A glazed gate, 385 mm high and 28 kg, slides up and down 380 mm in front of a spray cabin. Cylinders lift it; a shoe at each end keeps it in its plane.

Datum: the gate's front face, and its flat steel end face, 25 mm deep and 4 mm thick.

- Guide: a painted steel strip on the post, 4 mm thick, its middle 22 mm behind the front face. Its edge stands 9 mm from the gate's end face, the post 21 mm.
- The welded frame scatters by up to 2 mm endwise.
- With the gate down, the strip begins 248 mm below the gate's top edge.
- A wall stands 32 mm behind the front face.
- Suction pushes each end with 156 N.
- No grease: paint dust would stick.
- The same piece left and right; 80 a year.

Dry sliding on painted steel among paint dust suggests acetal. At this number I mill it from bar rather than mould it.

The block is 240 mm long, just within the strip's 248, because length keeps the gate straight. The groove is 4.8 mm wide, 0.4 mm of play on each side of the strip. Over 240 mm that lets the gate's lower edge wander 0.8 x 385 / 240 = 1.3 mm. The block is 30 mm deep and clears the wall by 2.

It is 18 mm thick, which leaves 3 mm to the post. The groove's floor lies at 7 mm, 2 mm short of the strip, to take the frame's scatter. The strip then engages 9 mm, and 156 N presses on its flank with 0.07 MPa.

Two M4 screws, 130 mm apart, hold it to the gate's end. Their heads sink 8 mm, clear of the post, with 10 mm of acetal under them. It is symmetrical end to end, so one piece serves both sides.

CAD program (FreeCAD, mm):

```python
"""Gate shoe."""

import FreeCAD as App
import Part
from FreeCAD import Vector


def row(pitch, count, middle=0):
    return [middle + (k - (count - 1) / 2) * pitch for k in range(count)]


CLEAR = {3: 3.4, 4: 4.5, 5: 5.5, 6: 6.6, 8: 9, 10: 11}  # clearance holes; a hole at the screw's own size is tapped
LENGTH = 4300
POST = 100
SPAN_X = LENGTH - 2 * POST
INSIDE_X = SPAN_X / 2
GATE_W = 4050
GATE_FRONT = -14
STILE_T = 4
STRIP_W = 12
STRIP_T = 4
STRIP_Y = 8
SHOE_L, SHOE_W, SHOE_T, SHOE_PLAY, SHOE_SINK, SHOE_SCREWS, SHOE_SCREW_Y = 240, 30, 18, 0.4, 8, row(130, 2), 9
SHOE_END_PLAY = 2  # takes up the welded frame's scatter
SHOE_FLOOR = INSIDE_X - STRIP_W - SHOE_END_PLAY - GATE_W / 2 - STILE_T


def block(xs, ys, zs):
    return Part.makeBox(*(abs(b - a) for a, b in (xs, ys, zs)), Vector(min(xs), min(ys), min(zs)))


shoe = block((-SHOE_L / 2, SHOE_L / 2), (0, SHOE_W), (0, SHOE_T))
shoe = shoe.cut(block((-SHOE_L / 2, SHOE_L / 2), row(STRIP_T + 2 * SHOE_PLAY, 2, STRIP_Y - GATE_FRONT), (SHOE_FLOOR, SHOE_T)))
for x in SHOE_SCREWS:
    shoe = shoe.cut(Part.makeCylinder(CLEAR[4] / 2, SHOE_T, Vector(x, SHOE_SCREW_Y, 0)))
    shoe = shoe.cut(Part.makeCylinder(4, SHOE_SINK, Vector(x, SHOE_SCREW_Y, SHOE_T - SHOE_SINK)))

result = shoe
Part.show(result)
```
